The plastic lid of a sensor housing is to be held to the tub below it by screws from outside, and one fixing point is at the right rear quarter. Take the lid's lower edge as datum. Its wall is 3 mm thick, nearly upright and gently curved, and rests on a foam gasket that reaches 11 mm inward and must be squeezed from 4.5 to 3 mm. The tub's 3 mm wall slopes inward below, at about 61 degrees to the horizontal. The M6 screw passes square through it about 53 mm below the datum and 24 mm inside the lid's face, into a threaded insert 10 mm long that needs a 7 mm hole. The joint carries about 30 N on rough roads, up to 70 C. Thirty a year.

The fixing has to start on a curved upright wall and end on a sloping one, with the gasket between them. That shape, at 30 a year, is printed in PA12 powder.

The upper part is 30 mm wide and reaches 35 mm up the lid. Its back copies the lid's curve with a 0.18 mm gap for adhesive, so the load is spread over roughly 960 mm² of bond. It starts 3 mm above the lid's edge and turns down 14 mm inside the face, which leaves the gasket 3 mm of room.

Below, a boss 16 mm across stands square to the tub's wall and projects 2 mm from the body, so only this pad touches. When the screw pulls it home, the pad fixes the lid's height and with it the gasket's squeeze. The 7 mm hole is 13 mm deep, 3 mm more than the insert.

CAD program (FreeCAD, mm):

```python
"""Quarter lug right, drawn in its place on the vehicle: z is the height above the floor, and the lid's lower edge lies at BELT_Z. The nose points to -y, and the right side is at -x."""

import FreeCAD as App
import Part
from FreeCAD import Vector

WALL = 3
BOND = 0.18
BELT_Z = 620


def level(z, plan):
    return tuple((x, y, z) for x, y in plan)


BELT = level(BELT_Z, [(0, -684), (150, -672), (296, -600), (358, -440), (384, -200), (386, 40), (356, 280), (285, 490), (198, 640), (98, 680), (0, 686)])
BELT_TOP = ((0, -680, 768), (149, -668, 768), (293, -597, 768), (354, -439, 768), (380, -200, 768), (382, 40, 764), (352, 279, 750), (282, 489, 722), (196, 637, 696), (97, 677, 690), (0, 683, 690))
TUB_CHIN = level(594, [(0, -490), (90, -490), (190, -490), (262, -505), (304, -548), (318, -510), (343, -425), (361, -318), (371, -200), (375, -80), (372, 40), (361, 158), (341, 273), (312, 381), (274, 477), (233, 556), (188, 614), (142, 646), (94, 661), (47, 668), (0, 670)])
TUB_KNEE = level(530, [(0, -400), (85, -400), (180, -400), (250, -425), (300, -486), (314, -452), (331, -385), (344, -298), (350, -195), (351, -80), (347, 35), (336, 145), (317, 250), (289, 345), (252, 428), (212, 492), (168, 540), (126, 566), (84, 578), (42, 584), (0, 586)])
BELT_LUG = (325, 370, 24)  # place on the belt, and how far inside it the screw sits
LUG_W, LUG_H, INSERT_D = 30, 35, 7
UP = Vector(0, 0, 1)


def both(half):
    """A symmetric outline from its left half."""
    return [*half, *((-p[0], *p[1:]) for p in reversed(half) if abs(p[0]) > 1e-6)]


def contour(half, steps=4):
    """Points and directions along the closed spline of a contour."""
    poles = [Vector(*p) for p in both(half)]
    out = []
    for i, b in enumerate(poles):
        a, c, d = poles[i - 1], poles[(i + 1) % len(poles)], poles[(i + 2) % len(poles)]
        first, second, third = (c - a) / 2, (a + c) / 2 - b, (d - a) / 6 + (b - c) / 2
        for t in (k / steps for k in range(steps)):
            point = (a + b * 4 + c) / 6 + first * t + second * t**2 + third * t**3
            along = first + second * (2 * t) + third * (3 * t**2)
            out.append((point, along.normalize()))
    return out


def closed_spline(points):
    curve = Part.BSplineCurve()
    curve.interpolate(Points=points, PeriodicFlag=True, Parameters=[float(k) for k in range(len(points) + 1)])
    return Part.Wire([curve.toShape()])


def skin(start, start_width, end, end_width, depth=0):
    """The ruled skin between two contours, short of their rounded creases, at a depth under the outside."""
    first, last = [], []
    for (p, p_along), (q, q_along) in zip(contour(start), contour(end)):
        onward = (q - p).normalize()
        after = p_along.cross(onward).normalize()
        before = q_along.cross(onward).normalize()
        first.append(p + onward * start_width - after * depth + onward * (after.z * depth / onward.z))
        last.append(q - onward * end_width - before * depth)
    return Part.makeLoft([closed_spline(first), closed_spline(last)], False, True)


def tangent(shell, start, end):
    """The point where a line from outside meets a skin, and the outward normal there."""
    line = Part.LineSegment(start, end)
    hits = [(Vector(p.X, p.Y, p.Z), face.Surface) for face in shell.Faces for p in line.intersectCS(face.Surface)[0]]
    point, surface = min(hits, key=lambda hit: (hit[0] - start).Length)
    normal = surface.normal(*surface.parameter(point))
    if normal.dot(end - start) > 0:
        normal = normal * -1
    return point, normal.normalize()


def belt_lug():
    """Reaches from the lid round the gasket and seats on the tub's sloping wall: it centres the lid, sets the gasket's squeeze and takes a screw from outside."""
    x, y, inset = BELT_LUG
    z = BELT_Z + LUG_H / 2
    wall, wall_normal = tangent(skin(BELT, 0, BELT_TOP, 6), Vector(2 * x, 2 * y, z), Vector(0, 0, z))

    # where the lug's screw passes through the tub
    screw = wall - wall_normal * inset
    seat, seat_normal = tangent(skin(TUB_CHIN, 8, TUB_KNEE, 14), Vector(screw.x, screw.y, 300), Vector(screw.x, screw.y, BELT_Z))
    seat = seat - seat_normal * (WALL + 0.1)
    inward_normal = seat_normal * -1

    across = UP.cross(wall_normal).normalize()
    inward = UP.cross(across)
    origin = Vector(wall.x, wall.y, BELT_Z)
    boss = seat + inward_normal * 7 - origin
    deep, low = boss.dot(inward), boss.z
    profile = [(2.5, LUG_H), (2.5, 3), (14, 3), (deep - 4, low - 4), (deep + 8, low - 4), (deep + 8, low + 10), (14, LUG_H)]
    points = [origin - across * (LUG_W / 2) + inward * a + UP * b for a, b in profile]
    lug = Part.Face(Part.makePolygon([*points, points[0]])).extrude(across * LUG_W)

    lug = lug.cut(Part.makeCylinder(200, 200, seat + inward_normal * 2, seat_normal))
    lug = lug.fuse(Part.makeCylinder(16 / 2, 14, seat, inward_normal)).removeSplitter()
    return lug.cut(Part.makeCylinder(INSERT_D / 2, 13, seat, inward_normal))


def bonded_lug():
    """The lug, trimmed to the inside of the lid with room for the bond."""
    pieces, _ = belt_lug().generalFuse([skin(BELT, 0, BELT_TOP, 6, WALL + BOND)])
    return max(pieces.Solids, key=lambda solid: solid.Volume)


result = bonded_lug().mirror(Vector(0, 0, 0), Vector(1, 0, 0))
Part.show(result)
```
